- Carries three swinging blades under a robot mower, 20,000 a year.
- Datum: motor axis, underside of the blades; heights go up.
- Hub: 36 mm metal flange with its underside at 4, a 15 mm spigot below it, three M4 threads at radius 12.5.
- Blades: 0.6 mm thick, swinging on shouldered M4 screws at radius 63, 120° apart; the shoulders end at 1. Each screw needs a brass insert, 6.3 × 8 mm, because blades are changed often.
- Guard plate above: underside at 15, with a 6.5 mm hole at radius 55. A screwdriver pushed up into it must lock the disc.
- 3,100 rpm; each blade pulls outward with 18 N. Blades hit stones and twigs.
- Wet grass, sap.

At 3,100 rpm the rim moves at 22 m/s, which stresses a plastic disc by less than 1 MPa. Stones matter more than speed, so I use PA6-GF30, tough and stiff, and mould it in one piece with all its bosses.

The plate is 138 mm across and 3 mm thick, between the screws' shoulders and the hub. A flat plate that thin would flutter and bend under a blow, so its edge turns up by 5 mm and a rib runs out from the hub to each blade.

Each insert sits in a boss 11.6 mm across, which leaves about 2.5 mm of plastic round it. The boss runs into the upturned rim, which backs it against the blade's pull. The tallest feature ends at 10 mm, 5 mm below the guard.

Three 6.5 mm holes at radius 55, midway between the blades, let the screwdriver through to the guard in any third of a turn.

The part in build123d (millimetres):

```python
"""Blade disc."""

from functools import cache
from math import cos, radians, sin, tan
from build123d import *

WALL = 3
DRAFT = 1
INSERT, INSERT_HOLE, INSERT_BOSS = (6.3, 8), 5.6, 11.6  # M4 heat-set inserts
CUT_WIDTH = 180
BLADE = (35, 18, 0.6)
BLADE_PITCH = 18
BLADE_PIVOT_R = (CUT_WIDTH - BLADE[0] - BLADE_PITCH - 1) / 2  # the blade's corners sweep the cutting width
DISC_R = 69
DISC_Z = 1
HUB_R = 18
HUB_SCREW_R = 12.5
HUB_PILOT = 15
LOCK_R, LOCK_HOLE = 55, 6.5


def slope(angle):
    return tan(radians(angle))


def polar(r, angle):
    return r * cos(radians(angle)), r * sin(radians(angle))


def figure(corners, z=0, r=0, on=Plane.XY):
    """A flat polygon at height z of a plane, its corners rounded by r."""
    face = Face(Wire.make_polygon([(x, y, z) for x, y in corners]))
    return on * (face.fillet_2d(r, face.vertices()) if r else face)


def grown(corners, by):
    """A counter-clockwise polygon with each side moved outward."""
    out = []
    for a, b, c in zip([corners[-1], *corners], corners, [*corners[1:], corners[0]]):
        n, m = (Vector(q[1] - p[1], p[0] - q[0]).normalized() for p, q in ((a, b), (b, c)))
        shift = (n + m) * (by / (1 + n.dot(m)))
        out.append((b[0] + shift.X, b[1] + shift.Y))
    return out


def drafted(corners, z0, z1, r=0, draft=DRAFT, on=Plane.XY):
    """A prism that has the outline at z0 and narrows toward z1; a negative draft widens it."""
    less = abs(z1 - z0) * slope(draft)
    ends = figure(corners, z0, r, on), figure(grown(corners, -less), z1, r and max(r - less, 0.3), on)
    return Solid.make_loft([end.outer_wire() for end in ends], ruled=True)


def block(x0, x1, y0, y1, z0, z1, r=0, draft=DRAFT, on=Plane.XY):
    return drafted([(x0, y0), (x1, y0), (x1, y1), (x0, y1)], z0, z1, r, draft, on)


def peg(d, z0, z1, at=(0, 0), draft=DRAFT, on=Plane.XY):
    """A round boss or core that is d across at z0 and narrows toward z1."""
    foot, high = Plane(on.from_local_coords((*at, z0)), x_dir=on.x_dir, z_dir=on.z_dir * (1 if z1 > z0 else -1)), abs(z1 - z0)
    return Solid.make_cone(d / 2, d / 2 - high * slope(draft), high, foot) if draft else Solid.make_cylinder(d / 2, high, foot)


def rod(d, z0, z1, at=(0, 0), on=Plane.XY):
    return peg(d, z0, z1, at, 0, on)


def turned(corners):
    """A profile of (r, z) corners, revolved about z."""
    return Solid.revolve(figure(corners, on=Plane.XZ), 360, Axis.Z)


def cut(*shapes):
    add(list(shapes), mode=Mode.SUBTRACT)


def hub_screws():
    return [polar(HUB_SCREW_R, 30 + 120 * k) for k in range(3)]


def blade_pivots():
    return [90 + 120 * k for k in range(3)]


HUB_Z = DISC_Z + WALL


@cache
def make_blade_disc():
    with BuildPart() as part:
        add(turned([(0, DISC_Z), (DISC_R, DISC_Z), (DISC_R - 0.2, HUB_Z + 5), (DISC_R - 2.4, HUB_Z + 5), (DISC_R - 2.6, HUB_Z), (0, HUB_Z)]))
        pads = [block(BLADE_PIVOT_R - 10, DISC_R + 4, -11, 11, DISC_Z + 0.5, DISC_Z - 1, 2, 20).rotate(Axis.Z, angle) for angle in blade_pivots()]
        for r in (HUB_R, 31, DISC_R - 9):
            cut(turned([(r - 0.6, DISC_Z), (r - 0.4, DISC_Z + 0.5), (r + 0.4, DISC_Z + 0.5), (r + 0.6, DISC_Z)]) - Compound(pads))
        for angle, pad in zip(blade_pivots(), pads):  # a groove marks off each blade's pad
            cut(block(BLADE_PIVOT_R - 11.2, DISC_R + 2, -12.2, 12.2, DISC_Z, DISC_Z + 0.5, 3, 20).rotate(Axis.Z, angle) - pad)
            add(peg(INSERT_BOSS, DISC_Z + 1, DISC_Z + INSERT[1] + 1, polar(BLADE_PIVOT_R, angle)))
            add(block(HUB_R + 2, BLADE_PIVOT_R - 4, -1, 1, HUB_Z + 4, HUB_Z - 1, 0, -DRAFT).rotate(Axis.Z, angle))
            cut(rod(INSERT_HOLE, DISC_Z, DISC_Z + INSERT[1], polar(BLADE_PIVOT_R, angle)), rod(4.4, DISC_Z, DISC_Z + INSERT[1] + 1, polar(BLADE_PIVOT_R, angle)))
            cut(rod(LOCK_HOLE, DISC_Z, HUB_Z, polar(LOCK_R, angle + 60)))  # a screwdriver locks the disc here
        cut(rod(HUB_PILOT + 0.15, DISC_Z, HUB_Z), *(rod(4.5, DISC_Z, HUB_Z, at) for at in hub_screws()))
    return part.part


result = make_blade_disc()
```
